A 100 W switching supply stores its energy, 66,000 times a second, in a transformer whose magnetic circuit is made of two equal halves, 4,000 a year. The 64-turn primary peaks at 1.8 A, and the flux density should stay below 0.3 T. The halves enter from both ends of a standard ETD 39 coil former, which is 28 mm long, with a round bore of 13 mm and flanges 28.9 mm across.

At 66 kHz ferrite keeps the losses low, and the former calls for the ETD 39 shape: 39.1 mm wide, 12.5 mm thick and 19.8 mm long for each half. MnZn powder is pressed and fired, then ground where size matters.

The middle leg is round, 12.4 mm across, with 0.3 mm of play all round in the bore. The two outer legs together have about the same section, some 120 mm², so no part saturates first. Their inner faces lie on a 30.1 mm circle, clear of the flanges. The window is 14.6 mm deep in each half, which gives the 28 mm former 1.2 mm of room.

Without an air gap, 64 turns at 1.8 A would saturate the ferrite. I grind each middle leg 0.3 mm short, so a pair has a 0.6 mm gap: µ0 × 64 × 1.8 / 0.0006 = 0.24 T. The outer legs are ground flat and meet fully for gluing. With the gap shared, both halves are the same part.

CAD program (build123d, mm):

```python
"""Flyback core."""

import math
from build123d import *

FLYBACK_GAP = 0.6
ETD, ETD_WINDOW = (39.1, 12.5, 19.8), (30.1, 14.6)  # half core ETD 39: wide, thick, long; across, deep
ORIGIN = (0, 0, 0)
ON_BASE = (Align.CENTER, Align.CENTER, Align.MIN)
CUT = Mode.SUBTRACT


def front(datum, d=None):
    """Sketch plane parallel to XY at height d, or at the datum's own height if none is given; it extrudes toward +Z."""
    return Plane((-datum[0], -datum[1], 0 if d is None else d - datum[2]), x_dir=(1, 0, 0), z_dir=(0, 0, 1))


def bosses(datum, points, diameter, span, angle=0, mode=Mode.ADD):
    """Round bosses or bores that have their diameter at span[0], and widen by the angle on the way to span[1]."""
    height = abs(span[1] - span[0])
    radii = [diameter / 2, diameter / 2 + height * math.tan(math.radians(angle))]
    with Locations(front(datum, min(span))), Locations(*points):
        if angle:
            Cone(*(radii if span[1] > span[0] else radii[::-1]), height, align=ON_BASE, mode=mode)
        else:
            Cylinder(diameter / 2, height, align=ON_BASE, mode=mode)


# Half an ETD 39; its middle leg is ground short by half the air gap
(wide, thick, long), (window, deep) = ETD, ETD_WINDOW
with BuildPart() as core:
    Box(thick, wide, long, align=ON_BASE)
    fillet(core.edges().filter_by(Axis.Z), 0.5)
    Cylinder(window / 2, deep, align=ON_BASE, mode=CUT)
    bosses(ORIGIN, [(0, 0)], thick - 0.1, (FLYBACK_GAP / 2, deep))

result = core.part
```
